Two side beams join the end frames of a spraying drone; one part must serve both sides. 40,000 a year. Positions are (along, up) in mm from the beam's axis.
- Side faces 30 apart. End faces cross the axis at -283 and 298, leaning 29 and 24 degrees off square, tops toward the front.
- M6 cross screws: (-278, 24), (-242, 24), (-251, -24), (-215, -24), (233, 24), (269, 24), (254, -24), (290, -24).
- M5 and 4.8 mm cross screws, up 24: -185, -135, -98, -6, 31, 55, 182, 206. Up -24: -135, -83, 18, 91, 118.
- A latch seats 35 below the axis, at 173: four M4 screws, 44 x 16, and two 5 mm pegs, 22 apart. Its bolt is pushed up with 1,100 N, 75 mm inboard of the beam's middle.
- Looms of 14 and 8 mm pass end to end, dry.
- Bending: 200 N m. Outdoors, with crop chemicals.

A constant section with cables inside calls for an extrusion, sawn at both slanted ends. I take 6063-T6, anodised against the chemicals.

The section is 30 x 70 mm with 2.5 mm side walls. Its middle void, 25 x 34, is the cable duct. Above and below it run two channels only 9 mm high, centred on the screw rows. Every cross screw passes through a channel, never the duct, so the duct stays dry. The webs beside the screw also keep the side walls from being crushed when it is tightened.

The section modulus is about 14,700 mm³, so 200 N m gives 14 MPa, and about 16 where the latch's screws pierce the lower wall.

The walls outside the channels are 6.5 mm thick. The lower one takes the latch's M4 threads directly, 1.6 diameters long, and they open into the channel. Cross holes go right through and the latch pattern is symmetrical, so the same rail fits left and right.

The part in CadQuery (millimetres):

```python
"""Rail."""

import cadquery as cq
from math import cos, radians, sin, tan

SIDES = (-1, 1)  # left, right
DRAFT = 1
FRONT = (-1, -350, 590, 12, 72)  # out, x, z, lean, rail_wall
REAR = (1, 385, 382, 7, -98)
ENDS = (FRONT, REAR)
RAIL_GAP = 2.9
RAIL_Z = 478
RAIL_SLOPE = 18
RAIL_W = 30
RAIL_H = 70
RAIL_WALL = 2.5
RAIL_CHANNEL = 9
RAIL_ROW = 24
HORN_BOLTS = (18, 54)
DIVIDER_X = -86
SCALE_X = (48, 192)
SCALE_BOLTS = 24
LATCH_X = 150
LATCH_W = 22
LATCH_BOLTS = (44, 16)
LATCH_PEG_X = 11
LATCH_PEG_D = 5
GUIDE_BOLTS = [(-185, RAIL_ROW), (-135, RAIL_ROW), (-135, -RAIL_ROW)]
HANGER_X = 92


def point(at, *xyz):
    return cq.Vector(*(at * cq.Location(cq.Vector(*xyz))).toTuple()[0])


def way(at, *xyz):
    return point(at, *xyz) - point(at, 0, 0, 0)


def along_rail(x, up):
    """The place on the rail's side, (along, up), that lies at x."""
    return (x - up * sin(radians(RAIL_SLOPE))) / cos(radians(RAIL_SLOPE)), up


def rail_end(end, up=0):
    """Where the rail meets that frame's wall, measured along the rail."""
    out, x, z, lean, rail_wall = end
    frame = cq.Location(cq.Vector(x, 0, z), cq.Vector(0, 1, 0), -lean)
    rail = cq.Location(cq.Vector(0, 0, RAIL_Z), cq.Vector(0, 1, 0), RAIL_SLOPE)
    wall = point(frame, rail_wall - out * RAIL_GAP, 0, 0)
    normal = way(frame, -out, 0, out * tan(radians(DRAFT)))
    return (wall - point(rail, 0, 0, up)).dot(normal) / way(rail, 1, 0, 0).dot(normal)


def horn_bolts(end):
    return [(rail_end(end, up) - end[0] * step, up) for step in HORN_BOLTS for up in (-RAIL_ROW, RAIL_ROW)]


def scale_bolts(x):
    return [(along_rail(x, RAIL_ROW)[0] + k * SCALE_BOLTS / 2, RAIL_ROW) for k in SIDES]


DIVIDER_BOLTS = [along_rail(DIVIDER_X, up) for up in (-RAIL_ROW, RAIL_ROW)]
REST_BOLTS = [along_rail(2, RAIL_ROW), along_rail(10, -RAIL_ROW)]
HANGER_BOLTS = [along_rail(HANGER_X + 13 * k, -RAIL_ROW) for k in SIDES]
LATCH_AXIS = along_rail(LATCH_X, -(RAIL_H + LATCH_W) / 2)


def bar(width, height, r, z=0):
    return (
        cq.Workplane("YZ")
        .center(0, z)
        .rect(width, height)
        .extrude(400, both=True)
        .edges("|X")
        .fillet(r)
    )


def side_holes(spots, d):
    return cq.Workplane("XZ").pushPoints(spots).circle(d / 2).extrude(RAIL_W, both=True)


def make_rail():
    # a cable duct, and two channels so narrow that the screws clamp through the webs beside them
    inner, duct = RAIL_W - 2 * RAIL_WALL, 2 * (RAIL_ROW - RAIL_WALL) - RAIL_CHANNEL
    rail = bar(RAIL_W, RAIL_H, 3).cut(bar(inner, duct, 1.5))
    for k in SIDES:
        rail = rail.cut(bar(inner, RAIL_CHANNEL, 1.5, k * RAIL_ROW))

    cuts = [(rail_end(end, up), up) for end, up in ((FRONT, -RAIL_H), (REAR, -RAIL_H), (REAR, RAIL_H), (FRONT, RAIL_H))]
    rail = rail.intersect(cq.Workplane("XZ").polyline(cuts).close().extrude(RAIL_W, both=True))

    horns = [spot for end in ENDS for spot in horn_bolts(end)]
    bolts = GUIDE_BOLTS + DIVIDER_BOLTS + REST_BOLTS + HANGER_BOLTS + scale_bolts(SCALE_X[0]) + scale_bolts(SCALE_X[1])
    rail = rail.cut(side_holes(horns, 6.6)).cut(side_holes(bolts, 5.5))

    # through the bottom wall into the lower channel; the duct stays shut
    underside = cq.Workplane("XY", origin=(LATCH_AXIS[0], 0, -RAIL_H / 2))
    taps = underside.rect(*LATCH_BOLTS, forConstruction=True).vertices().circle(4 / 2).extrude(10)
    pegs = (
        underside.pushPoints([(k * LATCH_PEG_X, 0) for k in SIDES])
        .circle((LATCH_PEG_D + 0.5) / 2)
        .extrude(9)
    )
    return rail.cut(taps).cut(pegs)


result = make_rail()
```
